In a robot joint's gearbox, three planet pins are pressed into an output disc and need their free ends tied together. From the disc's rear face the 4 mm pins stand out 8.9 mm, on a 9 mm radius. On them run planets 12.65 mm across the tips and 7 mm wide, starting 0.1 mm from the disc. A sun 7.35 mm across passes through the middle. The surrounding ring gear has a 29.1 mm bore, and from 7.4 mm back the casing narrows to 27.1 mm. Another rotating disc begins at 9.1 mm. Three M1.6 screws come through the output disc midway between the pins, on a 5.6 mm radius, and reach 4 mm past its face. At peak each pin carries 740 N. Everything runs in grease; 600 a year.

The piece has to hold three pin ends in position and fill only the space the gears leave. I turn it from 7075, whose strength suits M1.6 threads in narrow pillars, then mill the pockets and tumble off the burrs.

It is 25.6 mm across and 8.9 mm long, so it clears the casing by 0.75 mm and the disc behind by 0.2 mm. The 7.8 mm bore clears the sun.

Three pockets, 7.2 mm deep, leave 0.2 mm round the planets and 0.1 mm behind them. They break out at the rim so that the planets reach the ring gear. Between them stand three pillars with 4.6 mm of thread.

The 1.7 mm floor holds the pins. If it takes half a pin's load, the holes see 370 / (4 × 1.7) = 54 MPa. They are reamed to 4.04 mm, so the cage slips on, and placed within 0.015 mm so that the planets share the load.

The model, in CadQuery:

```python
"""Planet cage. The output disc's rear face lies at z = -2; the cage runs back from it, toward -z."""

import cadquery as cq

PITCH = {1.6: 0.35, 2: 0.4, 2.5: 0.45, 3: 0.5}
DRILL_POINT = 0.3  # length of a 118 degree point, in diameters
CAGE_BOLT_R = 5.6

# A sun drives three planets round a fixed ring.
SUN, PLANET, MODULE = 12, 24, 0.5
ORBIT = MODULE * (SUN + PLANET) / 2
GEAR_SHIFT = 0.35
LONG_PIN = (4, 14)
CAGE_PIN_PLAY = 0.04
CARRIER_Z, CAGE_FLOOR_Z, CAGE_Z, CAGE_R = -2, -9.2, -10.9, 12.8


def tip_r(m, teeth, shift):
    return m * (teeth / 2 + shift + 1)


PLANET_ANGLE = 60
CAGE_BORE_R = 3.9
CAGE_THREAD, CAGE_THREAD_LENGTH = 1.6, 4.6

part = (
    cq.Workplane("XY", origin=(0, 0, CARRIER_Z))
    .circle(CAGE_R)
    .circle(CAGE_BORE_R)
    .extrude(CAGE_Z - CARRIER_Z)
)

planets = (
    cq.Workplane("XY", origin=(0, 0, CARRIER_Z))
    .polarArray(ORBIT, PLANET_ANGLE, 360, 3)
    .circle(tip_r(MODULE, PLANET, -GEAR_SHIFT) + 0.2)
    .extrude(CAGE_FLOOR_Z - CARRIER_Z)
)
pin_holes = (
    cq.Workplane("XY", origin=(0, 0, CAGE_FLOOR_Z + 0.3))
    .polarArray(ORBIT, PLANET_ANGLE, 360, 3)
    .circle((LONG_PIN[0] + CAGE_PIN_PLAY) / 2)
    .extrude(CAGE_Z - CAGE_FLOOR_Z - 0.6)
)
part = part.cut(planets).cut(pin_holes)

# Tapped holes: the thread, the drill's full diameter beyond it, and the drill's point
core = CAGE_THREAD - PITCH[CAGE_THREAD]
depth = CAGE_THREAD_LENGTH + 2 * PITCH[CAGE_THREAD]
thread = (
    cq.Workplane("XZ")
    .polyline([
        (0, 0.3),
        (CAGE_THREAD / 2, 0.3),
        (CAGE_THREAD / 2, -CAGE_THREAD_LENGTH),
        (core / 2, -CAGE_THREAD_LENGTH),
        (core / 2, -depth),
        (0, -depth - core * DRILL_POINT),
    ])
    .close()
    .revolve(360, (0, 0, 0), (0, 1, 0))
    .translate((CAGE_BOLT_R, 0, CARRIER_Z))
)
for angle in (0, 120, 240):
    part = part.cut(thread.rotate((0, 0, 0), (0, 0, 1), angle))

result = part
```
